When a prosthetic finger's knuckle turns, a link makes its middle joint bend too. The link runs from a fixed pin on the knuckle's case to a pin on the fingertip.

- Both pins are 2 mm, hardened, 40.3 mm apart. The link turns on them.
- It works in slots 3.6 mm wide.
- Finger closed: the line between the pins passes 8.6 mm from the knuckle's axis, 8 mm along from the fixed pin. The case fills a circle of 9.4 mm radius round that axis.
- Finger open: the middle joint's 5 mm pivot lies 4.9 mm from the line, 30.7 mm from the fixed pin, on the side away from the knuckle's case.
- Load: 210 N, pull or push, when the drive's clutch slips.
- Damp, with no upkeep beyond a drop of oil.
- 450 pieces a year.

A straight link would cut through the knuckle's case in a closed fist. So the link bows outward soon after the fixed pin: its corner lies 4.4 mm off the line, rounded to 7 mm, and its inner edge passes about 10.5 mm from the axis. From there a straight run to the far eye would touch the middle joint's pivot when the finger opens. A second knee at 31 mm takes it 0.4 mm to the other side of the line.

The bow turns the load into bending. With 3.4 mm of width and 3 mm of thickness, 210 N at about 3.9 mm would give some 142 MPa in a straight bar. The 7 mm bend raises that to about 170 MPa on its inner edge, plus 20 MPa direct. Half-hard 301 takes that easily and resists damp. Three millimetres also leave only 0.3 mm on each side in the slots, so the link can't tilt much.

The outline is laser-cut from sheet. The eyes, 4.2 mm across, are drilled and reamed to 2.05 mm in a jig, for a true distance.

The model, in build123d:

```python
"""Link."""

from build123d import *

LONG = 42
SHORT = 35
LINK_LENGTH, LINK_KNEES = {LONG: 40.3, SHORT: 33.7}, {LONG: [(4.4, 5), (-0.4, 31)], SHORT: [(5.8, 9), (-1, 24)]}
LINK_T = 3
LINK_W = 3.4
LINK_EYE_R = 2.1
LINK_HOLE = 2.05
length = LONG

eyes = [(0, 0), (0, LINK_LENGTH[length])]
with BuildPart() as part:
    with BuildSketch():
        with BuildLine(mode=Mode.PRIVATE) as spine:
            FilletPolyline(eyes[0], *LINK_KNEES[length], eyes[1], radius=7)
        SlotArc(spine.wire(), LINK_W)
        with Locations(*eyes):
            Circle(LINK_EYE_R)
            Circle(LINK_HOLE / 2, mode=Mode.SUBTRACT)
    extrude(amount=LINK_T)

result = part.part
```
